A breaker's handle must be lockable at OFF with a padlock. This part turns with the handle's hub and brings a shackle hole next to a fixed tab on the wall. Positions are from the hub's axis and the wall's outside, at OFF.
- It seats 4.2 off the wall, on two M5 screws 12 left and right of the axis. An M6 screw passes through the centre.
- A removable handle's foot, 38 x 16, seats on its front. The handle's arm passes 39 off the wall.
- The tab is 3 thick, its underside 31 above the axis, from 2 to 19 on the right. Its 8 mm hole is 9.5 to the right and 18 off the wall.
- Shackles: 4.76 to 6.35. Locked, the handle must stay short of the toggle's centre, 14 degrees from OFF.
- Free travel: 30 degrees clockwise, 5 back.
- A yank puts 24 N m on the locked hub.
- Two stations per unit, 4,000 parts a year.

The shackle has to pass through the tab and something that turns, so the plate has a lip that stands out from the wall under the tab. It is 3 mm S355, laser cut, bent to a 6 mm inside radius and zinc plated.

The lip's top is 27 mm above the axis, 4 below the tab. At 28 mm it would strike the tab's corner at the end of the travel past ON.

The lip's 8 mm hole sits 11.5 mm to the right, 2 mm ahead of the tab's toward ON. That takes up part of a thin shackle's slack; I estimate 7 degrees remain with 4.76, still to be tested. The hole's edge is under 1 mm from the bend, so it is drilled after bending.

A yank pushes 24 / 0.0255 = 940 N on the hole, along the lip's plane, where it is stiffest. On a 4.76 shackle that is 940 / (3 x 4.76) = 66 MPa.

The part in OpenSCAD (millimetres):

```openscad
// Handle bracket.

$fn = 96;
eps = 0.01;

STRAP = 2.5;
PLATE = 3;
CLEAR_6 = 6.6;  // clearance hole
HUB_FLANGE = 1.5;
HUB_SCREWS = 24;
HUB_HOLE = 5.2;
PLAY = 0.2;
POINTER_Z = PLAY + HUB_FLANGE;
BRACKET_Z = POINTER_Z + STRAP;
BRACKET_W = 38;
BRACKET_UP = 27;
BRACKET_DOWN = 19;
BRACKET_OUT = 28;
PADLOCK_D = 8;
PADLOCK_OUT = 18;
PADLOCK_X = 11.5;

function arc(c, r, from, to, n = $fn / 4) =
    [for (i = [0:n]) let (a = from + (to - from) * i / n) c + r * [cos(a), sin(a)]];

// Section of sheet t thick, bent up at a right angle; the inside radius is r.
module bent(start, corner, top, t, r) {
    c = corner + [-(r + t), r + t];
    polygon(concat(
        [[start, corner.y]],
        arc(c, r + t, -90, 0),
        [[corner.x, top], [corner.x - t, top]],
        arc(c, r, 0, -90),
        [[start, corner.y + t]]
    ));
}

module hole(d) {
    translate([0, 0, -eps])
        cylinder(d = d, h = PLATE + 2 * eps);
}

difference() {
    rotate([90, 0, 90])
        linear_extrude(BRACKET_W, center = true)
            bent(-BRACKET_DOWN, [BRACKET_UP, BRACKET_Z], BRACKET_OUT, PLATE, 2 * PLATE);

    translate([0, 0, BRACKET_Z]) {
        hole(CLEAR_6);
        for (x = [-1, 1] * HUB_SCREWS / 2)
            translate([x, 0, 0])
                hole(HUB_HOLE);
    }

    translate([PADLOCK_X, BRACKET_UP, PADLOCK_OUT])
        rotate([90, 0, 0])
            hole(PADLOCK_D);
}
```
